- Job: catch a wheelchair's battery when it is slid in from behind, and hold it until the user presses its latch.
- Datum: the rear face of a hollow aluminium beam (3 mm wall, 19 mm high) at the height of its underside. x points back, z up.
- The beam takes two 4.2 mm tapping screws at z = 12, 28 mm apart.
- Battery: top face at z = -2.7, sliding along x. It weighs about 2 kg.
- Latch: a sprung 12 mm pin in the battery's top, at x = 20.3 when home. It is cylindrical up to z = 0.5 and ends in a cone at z = 3. It can be pushed down 6 mm.
- The latch must be driven down by the sliding battery itself, and a finger must reach it from above.
- Jolt from a kerb: 10 g, so 200 N backward on the pin.
- Splashed from the road. 4,000 a year.

A strip of 1.9 mm mild steel, 44 wide, does all of this with two bends. It is laser-cut, bent and zinc-plated.

The upright leg is screwed to the beam. The shelf runs back 33 mm, 0.8 mm above the battery, with a 12.6 mm hole for the latch. The pin's cylinder passes through the full thickness, so a jolt meets a straight flank and cannot cam the pin down. The hole is open above, where the finger presses.

The shelf ends in a 12 mm lip, bent up by 30°. Its tip stands about 1 mm higher than the latch's cone, so the incoming pin always meets the slope and is pushed under.

The lip's two free corners stand where the hand comes in to press the latch. Square, they could cut it, so they are rounded to 5 mm, and all edges are deburred before plating. Between the corners, 34 mm of the tip stays straight, ample for the 12 mm pin.

200 N at the shelf bends the upright leg at its screw holes, 13 mm higher. There 34 mm of width is left, and the stress is about 125 MPa against a yield of 235.

CAD program (OpenSCAD, mm):

```openscad
// Battery lock bracket. x points back from the beam's rear face; z = 0 is the bracket's own underside, 1.9 below the brief's datum.

$fn = 96;
eps = 0.01;

SIDES = [-1, 1];

RAIL_BOX = [25.4, 19.05, 3, 3];
BASE_X = [-60, 45];
BASE_Z = 162;
LATCH_X = -93;
LATCH_D = 12;
CATCH_T = 1.9;
CATCH_W = 44;
CATCH_SCREW = [14, 174];

CATCH_X = BASE_X[0] - RAIL_BOX[0] / 2;
CATCH_L = 33;
CATCH_LIP = 12;
CATCH_RAMP = 30;
CATCH_H = 20;
LIP_R = 5;

t = CATCH_T;
ramp = polar([CATCH_L, 0], CATCH_LIP, CATCH_RAMP);

// Centres of the two bends, inner radius t and outer radius 2t
heel = [2 * t, 2 * t];
toe = [CATCH_L - 2 * t * tan(CATCH_RAMP / 2), 2 * t];

function polar(centre, radius, angle) = centre + radius * [cos(angle), sin(angle)];

function arc(centre, radius, start, end) =
    let (n = ceil(abs(end - start) * $fn / 360))
    [for (i = [0:n]) polar(centre, radius, start + (end - start) * i / n)];

module profile() {
    polygon(concat(
        [[0, CATCH_H]],
        arc(heel, 2 * t, 180, 270),
        arc(toe, 2 * t, 270, 270 + CATCH_RAMP),
        [ramp, polar(ramp, t, CATCH_RAMP + 90)],
        arc(toe, t, 270 + CATCH_RAMP, 270),
        arc(heel, t, 270, 180),
        [[t, CATCH_H]]
    ));
}

// What a rounded corner at the origin leaves over, for a plate on the -x, -y side
module corner_cut(r, h) {
    translate([0, 0, -eps])
        linear_extrude(h + 2 * eps)
            difference() {
                translate([-r, -r]) square(r + eps);
                translate([-r, -r]) circle(r);
            }
}

difference() {
    rotate([90, 0, 0])
        linear_extrude(CATCH_W, center = true)
            profile();

    // latch hole
    translate([CATCH_X - LATCH_X, 0, -eps])
        cylinder(d = LATCH_D + 0.6, h = t + 2 * eps);

    // screw holes
    for (s = SIDES)
        translate([-eps, s * CATCH_SCREW[0], CATCH_SCREW[1] - BASE_Z + t])
            rotate([0, 90, 0])
                cylinder(d = 4.8, h = t + 2 * eps);

    // the lip's free corners, near the user's hand; deburr all edges before plating
    translate([CATCH_L, 0, 0])
        rotate([0, -CATCH_RAMP, 0])
            for (m = [0, 1])
                mirror([0, m, 0])
                    translate([CATCH_LIP, CATCH_W / 2, 0])
                        corner_cut(LIP_R, t);
}
```
